A thermal camera hangs under the tail of a drone's ring wing, looking straight down. Design the piece that holds it there and shelters its top from spray.

Take the ends of the wing's two screw bosses as z 0, with z up and the origin midway between them. The bosses are 5.5 mm across and 34 mm apart along x, for 2.2 mm tapping screws from below. Between them there are 4 mm free above z 0.

The camera is a 21 mm cube. Its upper face has two M2 threads, 14 mm apart along x. The lens is on its lower face, and its lead leaves the front face 16 mm below the upper one. Allow for 0.14 kg; a hard landing is 130 m/s², so 18 N downward.

Parts in the sun reach 65 °C. 40 a year.

At 40 a year a small printed part in PA12, painted, does this without tooling. It is a 2 mm plate with an ear at each end and a shallow skirt below.

The plate lies against the bosses, and the camera is screwed up against it from above; the M2 heads fit in the free space over the plate. The skirt has 1 mm walls and leaves 0.2 mm round the camera. It covers the upper 9 mm only, so the lead, 16 mm down, comes out freely and the lens stays clear.

The skirt also stiffens the plate, so only the ears bend. On a hard landing each carries 9 N, 5.3 mm outside the skirt. An ear 7.5 mm wide and 2 mm thick sees about 9.5 MPa, which leaves margin for warm nylon. All four holes are 2.4 mm, clear of both screw sizes.

The part in CadQuery (millimetres):

```python
"""Camera hood."""

import cadquery as cq

RIB = 1.0  # the skirt's wall, and the ears' margin round the bosses
SEAT_GAP = 0.2  # free gap round the camera
CLEAR = {2: 2.4, 3: 3.4}  # clearance holes
CAMERA = (21, 21, 21)
CAMERA_SCREWS = 14
HOOD_T = 2
HOOD_SKIRT = 9
HOOD_SCREWS = 34
TAPPING_BOSS = 5.5


def pairs(points):
    """The points of the right side, each with its mirror image."""
    return [(side * x, y) for x, y in points for side in (1, -1)]


def camera_screws():
    return pairs([(CAMERA_SCREWS / 2, 0)])


inside = [size + 2 * SEAT_GAP for size in CAMERA[:2]]
ear_width = TAPPING_BOSS + 2 * RIB

skirt = (
    cq.Workplane("XY")
    .rect(inside[0] + 2 * RIB, inside[1] + 2 * RIB)
    .extrude(-HOOD_T - HOOD_SKIRT)
    .edges("|Z")
    .fillet(RIB)
)
cavity = cq.Workplane("XY", origin=(0, 0, -HOOD_T)).rect(*inside).extrude(-HOOD_SKIRT)

hood = (
    cq.Workplane("XY")
    .slot2D(HOOD_SCREWS + ear_width, ear_width)
    .extrude(-HOOD_T)
    .union(skirt)
    .cut(cavity)
    .pushPoints(camera_screws() + pairs([(HOOD_SCREWS / 2, 0)]))
    .hole(CLEAR[2])
)

result = hood
```
